Four push keys under a small display set the temperature of a cabinet cooler. Each passes a finger's push through a front plate to a switch on the board behind.

Datum: the rear face of the plate; z points to the user, in mm.

- The plate is 1.5 thick, with holes of 9.8 at 12.7 pitch.
- The switch has a body 6 square that ends at z -6.5, and a square stem of 2.4, from a round shoulder 3.5 across at z -5.7 to its tip at z -2.7. It guides the key, returns it and stops it after 0.25.
- Switching takes 1.6 N.
- The key must stay proud of the plate when pressed, and must not fall out if it comes off the stem.
- The key goes on to its switch before the plate is fitted.
- It sits near mains wiring, so the plastic must be flame-retardant.
- 8,000 a year.

At 8,000 a year a small mould pays, and flame-retardant ABS suits a part that a finger touches and that has to grip a stem.

The cap is 9 across, which leaves 0.4 all round in the plate's hole. It stands 0.8 proud at rest and 0.55 when pressed.

A stem 5.4 across reaches down to the switch's shoulder, so the push goes straight into it. Its pocket is 2.34 x 2.9. Two sides grip the 2.4 square with 0.06 of interference. The other two stay clear by 0.25 each, so tolerance there can't split the stem. On the gripped sides it can: 0.05 either way makes the grip 0.11 or 0.01. So the mould's core pin starts thick there, and is ground down on trial parts until the key holds without cracking.

A slot 0.7 wide and 3.1 long crosses each end of the pocket, to clear the square's corners. With plain 0.35 radii, which begin 1.1 from the middle, the square would reach into them at 1.2, and sharp corners would be squeezed by 0.09, just where a split would start. A plain pocket 3.2 long would clear them by only 0.05, and would let the key sit 0.4 off centre, so they could still meet the radii. The slots leave the grip to the middle 1.5 of each side. Even with the key 0.25 off centre, the corners stay 0.2 away from it. Outside the slots' ends the stem's wall is at its thinnest, 0.72.

A brim 11 across lies behind the 9.8 hole and keeps a loose key captive. It sits 0.6 behind the plate, so it never touches in use, and at 12.7 pitch it leaves 1.7 to its neighbour.

A ring-shaped groove parts stem and skirt. It keeps the skirt at 1 and the face at 1.5. The stem's walls are still up to 1.6 thick where they meet the face. Anything much over 0.9, which is 0.6 of the face, can leave a faint sink in front, so the mould gives the face a fine texture to hide it.

The model, in build123d:

```python
"""Key."""

from build123d import *

SEAM = 0.5  # play of the pocket's two free sides, together
STANDOFF = 10
BEZEL_T = 1.5
ROOT_R = 0.35
KEY_D = 9
KEY_PROUD = 0.8
KEY_STEM, KEY_GRIP, KEY_BRIM, KEY_LIFT = 5.4, 0.06, 1.6, 0.6  # on the switch's stem, and behind the bezel
SWITCH_RIM = 4.3
SWITCH_SQUARE = 2.4

r, foot, roof, top = KEY_D / 2, SWITCH_RIM - STANDOFF, KEY_PROUD, BEZEL_T + KEY_PROUD
with BuildPart() as key:  # z = 0 is the back of the bezel
    with BuildSketch(Plane.XZ) as section:
        roots = [(KEY_STEM / 2 + 0.1, roof), (r - 1, roof), (r, -KEY_LIFT)]
        Polygon((0, foot), (KEY_STEM / 2, foot), *roots[:2], (r - 1, -KEY_BRIM), (r + 1, -KEY_BRIM), (r + 1, -KEY_LIFT), roots[2], (r, top), (0, top), align=None)
        fillet([section.vertices().sort_by_distance(root)[0] for root in roots], ROOT_R)
        fillet(section.vertices().sort_by_distance((r, top))[0], 2 * ROOT_R)
    revolve(axis=Axis.Z)
    with BuildSketch(Plane.XY.offset(foot)):  # grips two flats of the switch's stem; a slot across each end clears its corners
        apart = SWITCH_SQUARE + SEAM - 2 * ROOT_R  # the slots' middles
        Rectangle(apart, SWITCH_SQUARE - KEY_GRIP)
        with GridLocations(apart, 0, 2, 1):
            SlotCenterToCenter(SWITCH_SQUARE, 2 * ROOT_R, rotation=90)
    extrude(amount=roof - foot, mode=Mode.SUBTRACT)

result = key.part
```
